- Joins an actuator's body, screw bearing housing and motor, and encloses their belt.
- Datum: the screw axis at the body's rear face; x across, y up, z rearward.
- Body: 51 mm square end, M6 threads at x, y = ±20.
- Bearing housing: flange against z = 0, pilot 33 mm across and 9 mm long, four M3 screws on a 39 mm circle at 45 degrees.
- Motor: axis at y = 57.5, adjustable 0.5 up and 3 down; face at z = 9; pilot 38.1 mm; four M4 on a 47.14 mm square.
- Belt: 10 mm wide, its middle at z = 22.9, about both axes, outer radius 11 mm.
- Cover: seam at z = 25.5; M5 screws at x = ±25.2, y = 0 and 57.5. Its locating lip is in the upper half only; it must not fit upside down.
- Switch leads leave the body's end at x = ±22.9, y = -13.75, from grooves open to the sides.
- Mounting plane at y = -31; width up to 70.
- Loads: 765 N both ways from the housing, 110 N belt pull.
- 5,000 a year.

One piece has to tie three interfaces together and still be a thin shell, which suits a die casting in A380. It is 60 mm wide and 118 mm high, with 1.8 mm walls at the rim and a 4 mm floor. All hollows open to the front or rear, with draft.

A boss 9 mm high brings the floor to the motor's face. Four pockets, 3.6 mm wide at their floors, keep its walls even. Rearward thrust of 765 N leaves through four M6 screws, 191 N each, which clamp 13 mm of boss and floor.

The motor's pilot hole and screw holes are slots with 3.5 mm of travel, for fitting and tensioning the belt. The slots and through holes are cored. The front face, the 33 mm bore with its lead-in and the pilot slot are cut afterwards, and the M5 holes are drilled and tapped 9.5 mm deep.

A rib 3 mm wide stands inside the lower end. The lip of an inverted cover lands on it. Two notches in the boss let the switch leads out.

The part in CadQuery (millimetres):

```python
"""Belt box."""

from math import radians, tan
import cadquery as cq

DRILL_POINT = 140  # carbide drills of lathe and mill
LEAD_IN = 0.5  # chamfer on seats, spigots and shaft ends
OUTER_DRAFT = 1.2
INNER_DRAFT = 2.5
CAST_FILLET, ROOT_FILLET = 0.8, 0.5
CENTRES = 57.5
BODY_W = 51
MOUNT_PITCH = 40
SWITCH_AT = (22.9, -13.75)
HOUSING_PILOT_D = 33
HOUSING_PCD = 39
BOX_W, BOX_H, BOX_R, BOX_BELOW = 60, 118, 5, 30
BOSS_H = 9
BOSS_R = 4.5
BOX_DEPTH = 16.5
BOX_MID = BOX_H / 2 - BOX_BELOW
BOX_WALL = 1.8
BOX_FLOOR = 4
BOSS_CORE_AT, BOSS_CORE_L, BOSS_CORE_W, BOSS_CORE_DEPTH = 21, 19, 3.6, 9.5  # pockets that keep the boss's walls even, under the body's end
LEAD_NOTCH_L, LEAD_NOTCH_W = 5, 4  # lets a switch lead out of its groove
COVER_SCREW_X = 25.2
COVER_BOSS_W = 10
KEY_RIB_W, KEY_RIB_REACH = 3, 5  # the lip of a cover that is upside down lands on this rib of the box
NEMA_PITCH = 47.14
NEMA_PILOT = 38.1
TENSION_UP, TENSION_DOWN = 0.5, 3  # travel of the motor in its slots; at the bottom the belt, hooked over the flanged pulley, slides onto the plain one
CLEAR_M3 = 3.4
CLEAR_M4 = 4.5
CLEAR_M6 = 6.6
TAP_D, TAP_PITCH, TAP_DEPTH, TAP_DRILLED = 5, 0.8, 9.5, 12  # thread, and the depth of its tap drill

COVER_SCREWS = [(x, y) for y in (0, CENTRES) for x in (COVER_SCREW_X, -COVER_SCREW_X)]
TRAVEL = TENSION_UP + TENSION_DOWN
MOTOR_Y = CENTRES + (TENSION_UP - TENSION_DOWN) / 2


def half_section(outside):
    return cq.Workplane("XZ").polyline([(d / 2, z) for d, z in outside]).close()


def drill_point(d, angle=DRILL_POINT):
    return d / 2 / tan(radians(angle / 2))


def rounded(w, h, r):
    return cq.Sketch().rect(w, h).vertices().fillet(r)


def level(z, half_width=100):
    """Selects the edges that lie at height z."""
    return cq.selectors.BoxSelector((-half_width, -100, z - 0.01), (half_width, 100, z + 0.01))


def box_room(z, shrink=0.0):
    """Outline of the room at height z, with round-nosed pads about the cover screws and the key rib."""
    side = BOX_W / 2 - BOX_WALL - shrink
    low = BOX_WALL - BOX_BELOW + shrink
    high = BOX_H - BOX_BELOW - BOX_WALL - shrink
    corner = BOX_R - BOX_WALL - shrink
    pad, pad_fillet = COVER_BOSS_W / 2 + shrink, 1.6 - shrink
    rib, rib_fillet = KEY_RIB_W / 2 + shrink, 1.5 - shrink
    right = [
        (rib, KEY_RIB_REACH - BOX_BELOW - KEY_RIB_W / 2),
        (rib, low + rib_fillet),
        (rib + rib_fillet, low),
        (side - corner, low),
        (side, low + corner),
    ]
    for y in (0, CENTRES):
        right += [
            (side, y - pad - pad_fillet),
            (side - pad_fillet, y - pad),
            (COVER_SCREW_X, y - pad),
            (COVER_SCREW_X, y + pad),
            (side - pad_fillet, y + pad),
            (side, y + pad + pad_fillet),
        ]
    right += [(side, high - corner), (side - corner, high)]
    points = right + [(-x, y) for x, y in reversed(right)]

    # straight lines and tangent arcs take turns
    room = cq.Workplane("XY", origin=(0, 0, z)).moveTo(*points[0])
    for line_end, arc_end in zip(points[1::2], points[2::2] + points[:1]):
        room = room.lineTo(*line_end).tangentArcPoint(arc_end, relative=False)
    return room.close().val()


floor, rim = BOSS_H + BOX_FLOOR, BOSS_H + BOX_DEPTH

box = (
    cq.Workplane("XY", origin=(0, BOX_MID, rim))
    .placeSketch(rounded(BOX_W, BOX_H, BOX_R))
    .extrude(-BOX_DEPTH, taper=OUTER_DRAFT)
)
boss = (
    cq.Workplane("XY", origin=(0, 0, BOSS_H))
    .placeSketch(rounded(BODY_W + 0.3, BODY_W + 0.3, BOSS_R))
    .extrude(-BOSS_H, taper=OUTER_DRAFT + 0.4)
)
box = box.union(boss)
box = box.edges(
    cq.selectors.BoxSelector((-27, -27, BOSS_H - 0.01), (27, 27, BOSS_H + 0.01))
).fillet(ROOT_FILLET)

room_draft = (rim - floor) * tan(radians(INNER_DRAFT - 0.5))
room = cq.Solid.makeLoft([box_room(rim), box_room(floor, room_draft)], True)
box = box.cut(cq.Workplane(obj=room))
box = box.edges(level(floor)).fillet(CAST_FILLET)

# the two notches for switch leads
notches = (
    cq.Workplane("XY")
    .pushPoints([(BODY_W / 2, SWITCH_AT[1]), (-BODY_W / 2, SWITCH_AT[1])])
    .slot2D(2 * LEAD_NOTCH_W + 1, LEAD_NOTCH_W + 0.3)
    .extrude(LEAD_NOTCH_L, taper=INNER_DRAFT)
)
box = box.cut(notches)
box = box.edges(level(LEAD_NOTCH_L, BODY_W / 2 - 0.5)).fillet(LEAD_NOTCH_W / 2 - 0.4)

# cored holes, which widen toward the front
core_draft = -INNER_DRAFT + 0.5
mount_holes = (
    cq.Workplane("XY", origin=(0, 0, floor))
    .rarray(MOUNT_PITCH, MOUNT_PITCH, 2, 2)
    .circle(CLEAR_M6 / 2)
    .extrude(-floor, taper=core_draft)
)
housing_holes = (
    cq.Workplane("XY", origin=(0, 0, floor))
    .polarArray(HOUSING_PCD / 2, 45, 360, 4)
    .circle(CLEAR_M3 / 2)
    .extrude(-floor, taper=core_draft)
)
motor_slots = (
    cq.Workplane("XY", origin=(0, MOTOR_Y, floor))
    .rarray(NEMA_PITCH, NEMA_PITCH, 2, 2)
    .slot2D(TRAVEL + CLEAR_M4, CLEAR_M4, 90)
    .extrude(-floor, taper=core_draft)
)
box = box.cut(mount_holes).cut(housing_holes).cut(motor_slots)

boss_cores = (
    cq.Workplane("XY", origin=(0, 0, BOSS_CORE_DEPTH))
    .polarArray(BOSS_CORE_AT, 0, 360, 4)
    .slot2D(BOSS_CORE_L, BOSS_CORE_W, 90)
    .extrude(-BOSS_CORE_DEPTH, taper=-INNER_DRAFT - 1)
)
box = box.cut(boss_cores)
box = box.edges(level(BOSS_CORE_DEPTH)).fillet(CAST_FILLET)

through = BOSS_H + BOX_FLOOR + CAST_FILLET
housing_seat = half_section(
    [(0, 0), (HOUSING_PILOT_D + 2 * LEAD_IN, 0), (HOUSING_PILOT_D, LEAD_IN), (HOUSING_PILOT_D, through), (0, through)]
).revolve(360, (0, 0, 0), (0, 1, 0))
motor_seat = (
    cq.Workplane("XY", origin=(0, MOTOR_Y, BOSS_H))
    .slot2D(TRAVEL + NEMA_PILOT, NEMA_PILOT, 90)
    .extrude(BOX_FLOOR)
)
box = box.cut(housing_seat).cut(motor_seat)

# the room that drill, countersink and tap take out
tap_drill = round((TAP_D - TAP_PITCH) * 20) / 20
tapped_hole = half_section(
    [
        (0, 0),
        (TAP_D + TAP_PITCH / 2, 0),
        (TAP_D, -TAP_PITCH / 4),
        (TAP_D, -TAP_DEPTH),
        (tap_drill, -TAP_DEPTH),
        (tap_drill, -TAP_DRILLED),
        (0, -TAP_DRILLED - drill_point(tap_drill)),
    ]
).revolve(360, (0, 0, 0), (0, 1, 0))
for x, y in COVER_SCREWS:
    box = box.cut(tapped_hole.translate((x, y, rim)))

result = box
```
